- Hides the battery door and slide switch in the belly of a plush dog, and lets a parent reach them.
- Datum: centreline of the belly and the rear edge of the opening in the coat. Millimetres forward.
- Opening: 63 wide from 0 to 71, then 40 wide up to 92. Its corners at the step and the front are rounded to 3.
- Hinge: a sewn tape, 6 x 40, across the belly at -4.
- Closure: hook and loop tapes, 6 x 40, across the belly at 95.5.
- It hangs 45 above the floor, between legs that swing.
- It should look and feel like the coat round it.
- No load but a parent's pull on the closure.
- 100,000 a year.

This is a cover, not a lock, so it can be one flat piece of the coat's own plush, 2 mm thick. Die cutting gives the outline in one stroke and needs no sewing to shape.

The outline follows the opening. It is 72 mm wide over the battery door, an overlap of 4.5 mm a side, then tapers to 46 mm at the tip, which covers the narrower switch end by at least 3 mm a side and leaves less cloth between the front legs. At the corners of the opening's step the overlap shrinks to about 1 mm. At 110 mm long it runs 9 mm past the opening at both ends, and there the two tapes find their seats: the hinge at the rear, hook and loop at the front. The tip stays wider than the 40 mm tapes, so they don't show.

Corners are rounded to 5 mm, because a sharp plush corner curls and frays first.

The model, in FreeCAD:

```python
"""Belly flap. Hinged at its rear edge; hook and loop hold its tip.

X is forward, and the rear edge of the opening is at x = -26. Z is up, so the outer face is at z = 0.
"""

import FreeCAD as App
import Part
from FreeCAD import Vector

PLUSH = 2.0
FLAP_SIDE, FLAP_CORNER = [(-35, 36), (38, 36), (56, 25), (75, 23)], 5  # (x, y) of the belly flap's left edge


def both_sides(side):
    """The corners of an outline that is symmetric about X, from those on its left."""
    return [*((x, -y) for x, y in side), *reversed(side)]


corners = [Vector(x, y, 0) for x, y in both_sides(FLAP_SIDE)]
outline = Part.Face(Part.makePolygon(corners + corners[:1]))
flap = outline.extrude(Vector(0, 0, PLUSH))
upright_edges = [e for e in flap.Edges if e.BoundBox.ZLength > PLUSH / 2]
flap = flap.makeFillet(FLAP_CORNER, upright_edges)

result = flap
Part.show(result)
```
